In a three-jaw gripper, one sliding part turns piston travel into jaw travel. Heights count rearward from the jaw faces, with the jaws closed.

- Jaws at 90, 210 and 330°. Each ends in a hook 16 wide and 4 thick on a web 7 wide, slanted 37.5° to the centre line. The hook's inner face passes radius 11 at height 19, and the jaw ends at height 24.
- Chamber: 51 mm bore, floor at 29.5. Behind it, a 28.3 hole with an O-ring 28 x 2.
- Travel 17 forward opens the jaws; a cover lies at height 1.6.
- Piston: 28 H7 seat with its floor at 53.5, a central M8 screw, and a 3.1 hole at radius 10 toward 90°. Air must not leak past the screw.
- Thrust at 8 bar, shared by three jaws: 5.7 kN opening, 5.2 kN closing.
- It is fitted from the front, over jaws standing 19 ±2 out.
- Greased; 600 a year.

Sliding pressure decides the material. When closing, each hook presses on two lips with 5.2 / 3 / sin 37.5° = 2.8 kN. On about 40 mm² that is 71 MPa, so I use 16MnCr5, case hardened and ground.

It is turned as a head 50.95 across and 10 thick with a 27.97 stem, 34.5 long in all. The head runs in the chamber; the stem stays clear of its hole. Three slanted T-slots are milled right through. Their floors push the jaws open and their lips pull them closed, with 0.03 play on each face of the hook's thickness. The slots are 19 wide, which leaves room for 1.5 radii beside the hook, where the lips bend.

Funnels at 45° on the rear mouths catch the hooks during fitting, while a mandrel holds the wedge by a 12 mm bore in front. The stem's end is tapered to pass the O-ring. It holds the M8 thread, a pocket for a small O-ring round the screw, and a pin hole.

CAD program (CadQuery, mm):

```python
"""Wedge. Its z counts rearward from its own front face, which lies at height 19 with the jaws closed.

CHAMBER_FLOOR and HUB_TOP count from the housing's front face, which lies JAW_PROUD behind the jaw faces.
"""

import math
import cadquery as cq

JAW_ANGLES = (90, 210, 330)
MAGNET_ANGLE = JAW_ANGLES[0]
JAW_PROUD = 1
EDGE = 0.4
LEAD_IN = 0.3
STEM_D = 28
PISTON_TRAVEL = 17
WEDGE_ANGLE = 37.5  # from the centre line
SLOPE = math.tan(math.radians(WEDGE_ANGLE))
CHAMBER_D, CHAMBER_FLOOR = 51, 28.5  # the front bearing of piston and wedge, 51 H7 once coated
HUB_TOP = 33.5
GLAND_DEPTH = 1.15
DISH_DEPTH = 5
STEM_SEAT_DEPTH = 2
STEM_SEAT_Z = DISH_DEPTH + STEM_SEAT_DEPTH
PISTON_SCREW = 8
INDEX_R = 10
PISTON_Z = JAW_PROUD + HUB_TOP + PISTON_TRAVEL - DISH_DEPTH
WEDGE_D, WEDGE_T = CHAMBER_D - 0.05, 10
WEDGE_Z = JAW_PROUD + CHAMBER_FLOOR - 0.5 - WEDGE_T
WEDGE_H = PISTON_Z + STEM_SEAT_Z - WEDGE_Z
GRIP_D, GRIP_DEPTH = 12, 6  # the fitting mandrel holds the wedge by this bore
STEM_FIT_D = STEM_D - 0.03  # centres the piston by its 28 H7 seat
STEM_LEAD, STEM_LEAD_H = 0.5, 0.9  # passes the stem seal
STEM_THREAD_DEPTH, STEM_DRILL_DEPTH = 15, 20
SCREW_POCKET_D = 12.2  # for an O-ring 9 x 1.5
HOOK_R = 11  # where the hook's inner face meets the wedge's front face
HOOK_W, HOOK_T, WEB_W = 16, 4, 7
HOOK_PLAY = 0.03  # on each face
HOOK_ROOT, LIP_ROOT = 1, 1.5  # radii in the corners that carry the closing force
SLOT_W, SLOT_NECK_W = HOOK_W + 2 * LIP_ROOT, WEB_W + 2 * (HOOK_ROOT + 0.1)
FUNNEL_L, FUNNEL_LEAD, FUNNEL_DEPTH = 6, 0.6, 1.5  # a 45 degree lead-in round the rear mouth of each slot
FUNNEL_W, FUNNEL_R = SLOT_W + 2 * FUNNEL_LEAD, HOOK_R + WEDGE_T * SLOPE - FUNNEL_LEAD + FUNNEL_L / 2
ROOT = 0.5  # radius in the other inside corners
PIN_D = 3
PIN_DEPTH = 5
CORE = {2.5: 2.05, 3: 2.5, 5: 4.2, 6: 5, 8: 6.8, 10: 8.5}
DRILL_ANGLE = 140


def polar(r, angle):
    return r * math.cos(math.radians(angle)), r * math.sin(math.radians(angle))


def point_h(d):
    return d / 2 / math.tan(math.radians(DRILL_ANGLE / 2))


def spun(outline):
    """A body of revolution about z from its (r, z) outline."""
    return cq.Workplane("XZ").polyline(outline).close().revolve(360, (0, 0, 0), (0, 1, 0))


def hole(*steps, mouth=LEAD_IN):
    """The room of a hole that runs down from z = 0 through steps of (diameter, depth), with a chamfered mouth and a drill's point."""
    outline, top = [(0, 0), (steps[0][0] / 2 + mouth, 0)], mouth
    for d, depth in steps:
        outline += [(d / 2, -top), (d / 2, -depth)]
        top = depth
    outline.append((0, -top - point_h(steps[-1][0])))
    return spun(list(dict.fromkeys(outline)))


def across_hook(z):
    """Square to a hook, where its inner face reaches z: x runs out of the wedge's slot, z up the slope."""
    return cq.Plane(origin=(HOOK_R, 0, z), xDir=(1, 0, -SLOPE), normal=(SLOPE, 0, 1))


def rounded_rect(length, width, r):
    return cq.Sketch().rect(length, width).vertices().fillet(r).reset()


head, stem = WEDGE_D / 2, STEM_FIT_D / 2
wedge = (
    spun([(0, 0), (head - EDGE, 0), (head, EDGE), (head, WEDGE_T - EDGE), (head - EDGE, WEDGE_T), (stem, WEDGE_T),
          (stem, WEDGE_H - STEM_LEAD_H), (stem - STEM_LEAD, WEDGE_H), (0, WEDGE_H)])
    .edges("%CIRCLE")
    .filter(lambda e: abs(e.Center().z - WEDGE_T) < 1e-4 and abs(e.radius() - stem) < 1e-4)
    .fillet(ROOT)
    .cut(hole((GRIP_D, GRIP_DEPTH), mouth=EDGE).rotate((0, 0, 0), (1, 0, 0), 180))
)

# Three slanted T-slots: the floor opens a jaw, the two lips close it
lips = (
    cq.Workplane(across_hook(0))
    .center(HOOK_T / 2, 0)
    .placeSketch(rounded_rect(HOOK_T + 2 * HOOK_PLAY, SLOT_W, LIP_ROOT))
    .extrude(head, both=True)
)
neck = (
    cq.Workplane(across_hook(0))
    .center(HOOK_T / 2 + head / 2, 0)
    .rect(head, SLOT_NECK_W)
    .extrude(head, both=True)
)
slot = lips.union(neck)
funnel = (
    cq.Workplane("XY", origin=(FUNNEL_R, 0, WEDGE_T))
    .placeSketch(
        rounded_rect(FUNNEL_L, FUNNEL_W, FUNNEL_DEPTH + 0.1),
        rounded_rect(FUNNEL_L - 2 * FUNNEL_DEPTH, FUNNEL_W - 2 * FUNNEL_DEPTH, 0.1)
        .moved(cq.Location(cq.Vector(0, 0, -FUNNEL_DEPTH))),
    )
    .loft(ruled=True)
)
for angle in JAW_ANGLES:
    wedge = wedge.cut(slot.rotate((0, 0, 0), (0, 0, 1), angle))
    wedge = wedge.cut(funnel.rotate((0, 0, 0), (0, 0, 1), angle))

# Stem end: seal pocket, thread for the piston screw, index pin
screw_hole = hole((SCREW_POCKET_D, GLAND_DEPTH), (PISTON_SCREW, STEM_THREAD_DEPTH), (CORE[PISTON_SCREW], STEM_DRILL_DEPTH), mouth=0)
wedge = wedge.cut(screw_hole.translate((0, 0, WEDGE_H)))
wedge = wedge.cut(hole((PIN_D, PIN_DEPTH)).translate((*polar(INDEX_R, MAGNET_ANGLE), WEDGE_H)))

result = wedge
```
